A swinging lever lifts a contact that can only move vertically, and this rod makes up the difference by sliding in the lever. Distances count from the lever's shaft. The lever has a greased blind guide, 12 in bore, from its mouth at 178 in to 93; the first 2.5 are flared to lead the rod in. The contact's pin, 7.9 in diameter, travels on a vertical line 193 away while the lever swings 28.5° to each side of level. The pin sits in a fork with a gap of 10.6, and a round wall stands 8.5 beyond it. On release the rod takes about 500 N square to the lever for a moment. A stroke lasts about 0.1 s. 3,600 are required a year.

The pin's distance from the shaft runs from 193 with the lever level to 193 / cos 28.5° = 220 at both ends, so the rod slides 27. I make it 98 long from the pin. Level, its tail stops 2 short of the guide's end; at the ends of the swing 54 are still engaged behind the flare.

The worst bending is there, where the guide's flare ends: 500 N x 44 mm = 22 N·m. At 11.9 diameter that is about 133 MPa, comfortable for C45. The rod is turned, milled and zinc plated.

The head is a ball of 16, which clears the wall beyond the pin by 0.5 as the rod tilts. Two flats bring it to 10 for the fork. One of them ends 9 from the pin and never enters the guide.

The other runs on along the whole rod. Without it the blind guide would trap air and grease and brake a stroke of 0.1 s.

The model, in build123d:

```python
"""Lever rod. Slides in the lever as the contact rises straight; a flat vents the guide.

The origin is the middle of the pin's hole, and +y runs along the rod toward the lever's shaft.
"""

import math
from build123d import *

X = Vector(1, 0, 0)
CUT = Mode.SUBTRACT
SIDES = (-1, 1)
PIN_PLAY = 0.1


def polar(radius, angle, centre=(0, 0)):
    """(y, z) at a radius and an angle about a shaft."""
    return centre[0] - radius * math.cos(math.radians(angle)), centre[1] + radius * math.sin(math.radians(angle))


ROD_D = 12
ROD_LENGTH = 98
ROD_EYE = 10
EYE_FLAT = 9


def side(x=0):
    """Sketch plane for (y, z), facing +x."""
    return Plane.YZ.offset(x)


def outline(plane, points):
    """A polygon; a third number rounds that corner."""
    with BuildSketch(plane) as sketch:
        Polygon(*[p[:2] for p in points], align=None)
        for p in points:
            if len(p) > 2:
                fillet(sketch.vertices().sort_by_distance((*p[:2], 0))[0], p[2])
    return sketch.sketch


def sector(plane, radius, start, end, corner=3):
    """A fan about a shaft, with rounded outer corners."""
    with BuildSketch(plane) as sketch:
        with BuildLine():
            ThreePointArc(*[polar(radius, a) for a in (start, (start + end) / 2, end)])
            Polyline(polar(radius, end), (0, 0), polar(radius, start))
        make_face()
        if corner:
            fillet(sketch.vertices().sort_by_distance((0, 0, 0))[1:], corner)
    return sketch.sketch


def both(half, middle=0):
    return middle - half, middle + half


def block(xs, ys, zs, mode=Mode.ADD):
    with Locations([tuple(sum(span) / 2 for span in (xs, ys, zs))]):
        Box(*[abs(b - a) for a, b in (xs, ys, zs)], mode=mode)


def boss(d, starts, way, length, mode=Mode.ADD):
    with Locations([Plane(start, z_dir=way) for start in starts]):
        Cylinder(d / 2, length, align=(Align.CENTER, Align.CENTER, Align.MIN), mode=mode)


def drill(d, starts, way, length):
    boss(d, starts, way, length, CUT)


def bore(d, *centres):
    """Holes right through, parallel to the shafts."""
    drill(d, [(-600, *centre) for centre in centres], X, 1200)


def eye_rod(head, neck, d, length, thickness):
    """A turned rod along +y whose ball head has two flats and a hole for a pin of 8."""
    r = head / 2
    revolve(outline(side(), [(0, 0), (0, r), (neck, r), (neck, d / 2), (length - 1, d / 2), (length, d / 2 - 1), (length, 0)]), Axis.Y)
    revolve(sector(side(), r, 0, 90, 0), Axis.Y)
    for s in SIDES:
        block((s * thickness / 2, s * head), (-head, EYE_FLAT), both(head), CUT)
    bore(8, (0, 0))


with BuildPart() as rod:
    eye_rod(16, 4, ROD_D - PIN_PLAY, ROD_LENGTH, ROD_EYE)
    block((ROD_EYE / 2, ROD_D), (0, ROD_LENGTH), both(ROD_D), CUT)

result = rod.part
```
